Please design the layer between two lithium packs and the metal tray that holds them in a robot that shakes as it drives. The packs are 130 x 70 x 36 mm, 680 g each, and lie end to end with about 1 mm between them. End stops leave 261.6 mm, and the tray is 76 mm wide.

Six rivet heads stand up from the tray's floor, 6.4 mm across and 1 mm high. From the tray's centre they lie at −90.5, 0 and +98 mm along it, each at 25 mm to both sides. They must not touch the packs.

The lid's inner face is 42 mm above the tray's floor. It carries four soft foam strips, 8 x 50 mm and 4 mm thick, that should be squeezed by 0.5 to 1.5 mm on the packs. Two a year; packs are changed often.

The height decides the thickness. From 42 mm, the packs take 36 and the lid's strips 4, so 3 mm of foam squeezes the strips by 1 mm, the middle of the allowed range.

Foam spreads the load and damps the shaking. The packs' weight is only 13 N over some 180 cm². The lid's strips press on the mat too, through the packs, but they cover just 16 cm²: squeezed by a quarter themselves, they squeeze a mat of like foam by some 2%, or 0.07 mm. So the mat barely sinks.

A plain sheet would let the rivet heads press up as six hard spots. I cut a 9 mm hole round each: 1.3 mm clear all round, which forgives a slightly misplaced mat. The heads are 1 mm high and stay 2 mm below the packs.

The outline is 261 x 70 mm, the packs' own footprint, and drops between the stops with 0.3 mm at each end. The corners are rounded at 3 mm. It is cut by laser from sheet in one pass, holes included.

The part in CadQuery (millimetres):

```python
"""Battery mat."""

import cadquery as cq

TUBE = 20
MAST = 15
MAST_X, POST_X, SHORT_SPINE_X = -76, 12, 110
MAST_SPINE_X = MAST_X - (TUBE - MAST) / 2
SPINE_X = (MAST_SPINE_X, POST_X, SHORT_SPINE_X)
CASE_AT = (POST_X, -271)
CASE_RIVETS = (-296, -246)
PACK, PACK_GAP, MAT_T = (130, 70, 36), 1, 3

TRAY_RIVETS = [(x - CASE_AT[0], y - CASE_AT[1]) for x in SPINE_X for y in CASE_RIVETS]
radius = 3

result = (
    cq.Workplane("XY")
    .rect(2 * PACK[0] + PACK_GAP, PACK[1])
    .extrude(MAT_T)
    .edges("|Z")
    .fillet(radius)
    .faces(">Z")
    .workplane(origin=(0, 0, MAT_T))
    .pushPoints(TRAY_RIVETS)
    .hole(9)
)
```
